This wheel takes up to 2.2 N m from a 13-tooth pinion (module 0.5, shift +0.3, axis 15 mm away) and passes it on through a slip clutch inside it, in the drive of a prosthetic hand. Measured out from the gear case's plate, the pinion's teeth span 0.1 to 4 mm; two disc springs 18 mm across lie at 0.25 to 1.4 and press with 530 N on a bronze disc, also 18 mm, at 1.4 to 2.2; and a bronze cone, 12.5° to the axis, widens from 16.1 to 16.9 mm between 2.5 and 4.4 and pushes back the other way. From 4.1 mm outward a bracket comes within 10 mm of the wheel's axis; everything runs in one light grease, and 1,500 are needed a year.

A 15 mm distance at module 0.5 makes 60 teeth, so the wheel has 47, with a shift of -0.3 to match the pinion.

It is both gear and clutch drum, and both need a hard, ground surface: 42CrMo4, turned, hobbed, hardened and ground. The tooth load is 2,200 / 11.75 = 187 N, which bends a 3.5 mm wide tooth with about 250 MPa.

Springs and disc lie in a recess 18.6 mm wide and 1.9 deep, so the clutch adds almost nothing to the gear's width. The rim between recess and tooth roots is still 1.7 mm thick. The recess's floor is one friction face, at 530 / 55 = 10 MPa; the cone behind it is the other, and opens to 17 mm.

The teeth end at 3.8 mm from the plate. Beyond them only a 19.2 mm boss goes on, to give the cone its length, and it passes the bracket with 0.4 mm to spare.

The part in CadQuery (millimetres):

```python
"""Spur wheel. Its z runs outward from its inner face, which lies 0.3 from the gear case's plate."""

import math
import cadquery as cq


def polar(radius, angle, about=(0, 0)):
    return about[0] + radius * math.cos(math.radians(angle)), about[1] + radius * math.sin(math.radians(angle))


WHEEL_GEAR = (0.5, 47, -0.3)
BACKLASH = 0.04
WHEEL_W = 3.5
WHEEL_L = 4.3
WHEEL_BOSS_D = 19.2
WHEEL_RECESS = 1.9
CLUTCH_D = 18
CONE_D = 17
CONE_ANGLE = 12.5


def tip_d(gear):
    module, teeth, shift = gear
    return module * (teeth + 2 + 2 * shift)


def gear_outline(gear):
    """Involute teeth of 20 degrees, one of them on +x."""
    module, teeth, shift = gear
    angle, pitch, tip = math.radians(20), module * teeth / 2, tip_d(gear) / 2
    base, root = pitch * math.cos(angle), tip - 2.25 * module
    involute = lambda r: math.tan(a := math.acos(min(base / r, 1))) - a
    half = lambda r: math.degrees((module * (math.pi / 2 + 2 * shift * math.tan(angle)) - BACKLASH) / (2 * pitch) + involute(pitch) - involute(r))
    low = max(base, root)
    middle = 0.6 * low + 0.4 * tip
    outline = cq.Workplane("XY").moveTo(*polar(root, -half(root)))
    for k in range(teeth):
        at = lambda r, hand: polar(r, 360 * k / teeth + hand * half(r))
        if low > root:
            outline = outline.lineTo(*at(low, -1))
        outline = (
            outline.threePointArc(at(middle, -1), at(tip, -1))
            .threePointArc(at(tip, 0), at(tip, 1))
            .threePointArc(at(middle, 1), at(low, 1))
        )
        if low > root:
            outline = outline.lineTo(*at(root, 1))
        outline = outline.threePointArc(
            polar(root, 360 * (k + 0.5) / teeth), polar(root, 360 * (k + 1) / teeth - half(root))
        )
    return outline.close()


def cone_r(z):
    """The radius of the clutch's cone at a height in the wheel."""
    return CONE_D / 2 - (WHEEL_L - z) * math.tan(math.radians(CONE_ANGLE))


boss = (
    cq.Workplane("XY", origin=(0, 0, WHEEL_W))
    .circle(WHEEL_BOSS_D / 2)
    .extrude(WHEEL_L - WHEEL_W)
    .faces(">Z")
    .chamfer(0.2)
)

# The recess for disc and springs, whose floor is one friction face, and the cone, which is the other.
recess_r = (CLUTCH_D + 0.6) / 2
wheel_inside = (
    cq.Workplane("XZ")
    .polyline([
        (0, 0),
        (recess_r + 0.3, 0),
        (recess_r, 0.3),
        (recess_r, WHEEL_RECESS),
        (cone_r(WHEEL_RECESS), WHEEL_RECESS),
        (cone_r(WHEEL_L), WHEEL_L),
        (0, WHEEL_L),
    ])
    .close()
    .revolve(360, (0, 0), (0, 1))
)

wheel = gear_outline(WHEEL_GEAR).extrude(WHEEL_W).union(boss).cut(wheel_inside)

result = wheel
```
